- This plate ties the two side walls of a toy's body together near the floor and carries the lower end of a card front.
- Side walls: 57.5 apart, 3 thick. Each has two slots of 15.35 by 3.35, centred 24.5 in front of and behind the middle.
- A rubber band, 1.5 square when stretched, runs along the outside of each wall and must hold the wall against the plate.
- Outside the walls, links and their screw heads swing from 32.7 off the centreline, but only 35 or more in front of and behind the middle. Legs pass along the whole length from 47 off the centreline. Nothing may reach either.
- The card's foot is 56 wide and lies on the plate from 33 to 46 in front of the middle, on two adhesive dots of 10 diameter.
- Nuts inside the walls limit the length to 103.
- Loads are a child's grip and the 190 g toy. It's taken apart and rebuilt often.
- 20,000 a year.

The slots ask for a plate about 3 mm thick, so I take 3 mm birch plywood and cut it by laser.

The body of the plate is 57.5 wide, and its edges set the distance between the walls. Four tabs, 15 wide, pass through the slots and stand 5 mm out of the walls. They end 36.75 from the centreline, 10 mm short of the legs, and their outer edges, 32 from the middle, stay 3 mm clear of the links' sweep.

Each tab has a notch of 1.5 by 1.5 in the side edge away from the plate's middle, starting just where the wall's outer face lies. The band stretches from one tab to the other, drops into both notches and presses the wall home. That leaves 3.5 mm of tab outside the band to keep it on. No screw or glue is needed, so the body can be opened again.

A length of 100 brings the front edge to 50 from the middle, 4 mm beyond the flat of the card's foot, so both dots have wood under their whole area.

The part in CadQuery (millimetres):

```python
"""Bottom plate."""

import cadquery as cq

PLY = 3
BODY_W = 57.5                       # between the sides
TAB_W, TAB_OUT = 15, 5
BOTTOM_L = 100
BOTTOM_TAB_Y = 24.5
BAND = 1.5                          # square section of a rubber band, and the notch that it lies in


def tabbed_outline(length, tab_y):
    """A cross plate with four tabs; a band lies in the notch of each and holds the body side on."""
    return (
        cq.Sketch()
        .rect(BODY_W, length)
        .push([(0, -tab_y), (0, tab_y)])
        .rect(BODY_W + 2 * (PLY + TAB_OUT), TAB_W)
        .reset()
        .rarray(BODY_W + 2 * PLY + BAND, 2 * tab_y + TAB_W - BAND, 2, 2)
        .rect(BAND, BAND, mode="s")
        .reset()
        .clean()
    )


plate = cq.Workplane("XY").placeSketch(tabbed_outline(BOTTOM_L, BOTTOM_TAB_Y)).extrude(PLY)

result = plate
```
